- Job: take torque from a belt pulley to a pressing roller and a far wheel, which must turn together.
- x runs inboard from the roller's outer edge. Bores are 12 mm, the spacer's 12.2 mm.
- Roller hub: x 7.5 to 60, key 4 × 4 × 20 centred at 34. It is exchanged for other seam widths.
- Ball bearings 12 × 28 × 8, inner rings 17.1 mm outside: x 60 to 68 and 153 to 161.
- Pulley: x 118 to 147, key 4 × 4 × 20 centred at 134; a spacer fills 147 to 153.
- Far wheel hub: x 161 to 183, key 4 × 4 × 10 centred at 171.
- Everything is clamped endwise. At the roller the fixing must fit a recess 24 mm across and 7.5 mm deep; at the far end nothing may pass x 208.
- Peak torque 7.4 N m, possibly all on one wheel. The belt then pulls 310 N at x 136.5; each wheel bears up to 38 N.
- 1,000 a year, outdoors.

Two stacks have to be clamped, and the roller must come off without loosening the other one. So a 16 mm body from x 68 to 118 gives each stack its own shoulder, still inside the bearing's 17.1 mm inner ring.

The 12 mm ends stop 0.5 mm and 2 mm short of the hubs' outer faces, so the washers press on the hubs. At the roller an M5 screw goes into the end, because an M8 lock nut is too tall for the 7.5 mm recess. The far end has an M8 stud.

The weakest section is at a keyway, 2.5 mm deep. Counted as a 9.5 mm round, it sees 44 MPa of torsion at 7.4 N m. The belt's 310 N bends it with about 5 N m between the bearings, or 59 MPa. C45 carries both.

It is turned from bright bar, and the journals are ground for the bearings, with 11.5 mm reliefs at the shoulders. All three keyways lie in one line and are milled in one set-up. Bare C45 rusts outdoors, and rust would seize the roller hub on its seat. So the axle gets a film of grease at assembly, and its roller end a fresh one whenever the roller is exchanged. The M5 thread is kept free of grease, because thread locker holds its screw.

The model, in build123d:

```python
"""Axle, upright on its roller end: z = 0 lies at the brief's x 8, and z runs inboard like x."""

import math
from build123d import *

RIGHT = (1, 0, 0)
UP = (0, 0, 1)
DOWN = (0, 0, -1)
CUT = Mode.SUBTRACT
CENTRE = [Location()]
PITCH = {2: 0.4, 3: 0.5, 4: 0.7, 5: 0.8, 6: 1, 8: 1.25, 10: 1.5, 12: 1.75}
TAP_DRILL = {2: 1.6, 3: 2.5, 4: 3.3, 5: 4.2, 6: 5, 8: 6.8, 10: 8.5}
POINT = 0.3  # height of a 118 degree drill's point, in diameters
KEYWAYS = {10: (3, 1.8, 1.4), 12: (4, 2.5, 1.8)}  # DIN 6885 by shaft: width, depth in the shaft and in the hub
LEAD_IN = 0.8


def seat(point, out=UP, across=None):
    """A place whose z axis points out of the face that a fastener or a round piece sits on."""
    return Location(Plane(origin=point, x_dir=across or (UP if abs(out[0]) > 0.9 else RIGHT), z_dir=out))


SIDE_PLATE_X = 68
AXLE_D = 12
AXLE_X = 8
AXLE_L = 173
AXLE_BODY_D, AXLE_RELIEF = 16, (11.5, 2)  # each end is clamped against its own shoulder, behind a grinding relief
AXLE_STUD = 17.5
AXLE_KEYS = {"Roller key": (34, 20), "Pulley key": (134, 20), "Wheel key": (171, 10)}  # middle and length, DIN 6885 A 4 x 4
KEY_SEAT = seat((AXLE_D / 2 - KEYWAYS[AXLE_D][1], 0, 0), RIGHT)
BELT_W = 16
BELT_X = 136.5
PULLEY_HUB = 8
PULLEY_FLANGE = 1.5
PULLEY_FACE = BELT_W + 2
PULLEY_L = PULLEY_HUB + PULLEY_FACE + 2 * PULLEY_FLANGE
AXLE_PULLEY_X, MOTOR_PULLEY_X = (BELT_X + way * (PULLEY_L + PULLEY_HUB) / 2 for way in (-1, 1))  # the ends of their hubs


def outline(plane, points, radius=0, inset=0):
    """A sketch of straight sides, with rounded corners."""
    area = sum(a[0] * b[1] - b[0] * a[1] for a, b in zip(points, [*points[1:], points[0]]))
    with BuildSketch(plane) as sketch:
        Polygon(*(points if area > 0 else points[::-1]), align=None)
        if inset:
            offset(amount=-inset, kind=Kind.INTERSECTION)
        if radius:
            fillet(sketch.vertices(), radius)
    return sketch.sketch


def turned(points, mode=Mode.ADD):
    """Revolves a half section of (radius, z) about z."""
    revolve(outline(Plane.XZ, points), Axis.Z, mode=mode)


def rounds(places, d, z0, z1, mode=Mode.ADD):
    """A round boss at each place, from z0 to z1 along the place's axis."""
    with Locations(*places), Locations((0, 0, (z0 + z1) / 2)):
        Cylinder(d / 2, abs(z1 - z0), mode=mode)


def holes(places, d, z0, z1):
    rounds(places, d, z0, z1, CUT)


def drilled(places, d, depth):
    """Blind holes that end in the drill's point."""
    holes(places, d, -depth, 0)
    with Locations(*places), Locations((0, 0, -depth - POINT * d / 2)):
        Cone(0, d / 2, POINT * d, mode=CUT)


def tapped(places, m, depth):
    """Blind threads; the tap drill goes three pitches further."""
    holes(places, m, -depth, 0)
    drilled(places, TAP_DRILL[m], depth + 3 * PITCH[m])


def stud(m, shoulder, tip, pitch=None):
    """Half section of a threaded end, from its shoulder to its tip, with relief and chamfer."""
    pitch = pitch or PITCH[m]
    root, step = m / 2 - 0.7 * pitch, math.copysign(pitch, tip - shoulder)
    return [(root, shoulder), (root, shoulder + 2 * step), (m / 2, shoulder + 2 * step), (m / 2, tip - 0.7 * step), (root, tip)]


def key_seat(place, length, shaft=AXLE_D):
    """DIN 6885 keyway in a shaft."""
    with BuildSketch(place) as slot:
        SlotOverall(length, KEYWAYS[shaft][0])
    extrude(slot.sketch, shaft / 2, mode=CUT)


def pin(d, length, lead=0.4):
    with BuildPart() as part:
        rounds(CENTRE, d, 0, length)
        chamfer(part.edges().filter_by(GeomType.CIRCLE), lead)
    return part.part


left, right, r, (neck, relief) = SIDE_PLATE_X - AXLE_X, AXLE_PULLEY_X - AXLE_X, AXLE_D / 2, AXLE_RELIEF
with BuildPart() as axle:  # bare C45, greased at assembly against rust, but not in the M5 thread
    turned([(0, 0), (r - LEAD_IN, 0), (r, LEAD_IN), (r, left - relief), (neck / 2, left - relief), (neck / 2, right + relief), (r, right + relief),
            (r, AXLE_L - LEAD_IN), (r - LEAD_IN, AXLE_L), *stud(8, AXLE_L, AXLE_L + AXLE_STUD), (0, AXLE_L + AXLE_STUD)])
    add(Pos(0, 0, left) * pin(AXLE_BODY_D, right - left, 0.3))
    for middle, key_length in AXLE_KEYS.values():
        key_seat(Pos(0, 0, middle - AXLE_X) * KEY_SEAT, key_length)
    tapped([seat((0, 0, 0), DOWN)], 5, 14)

result = axle.part
```
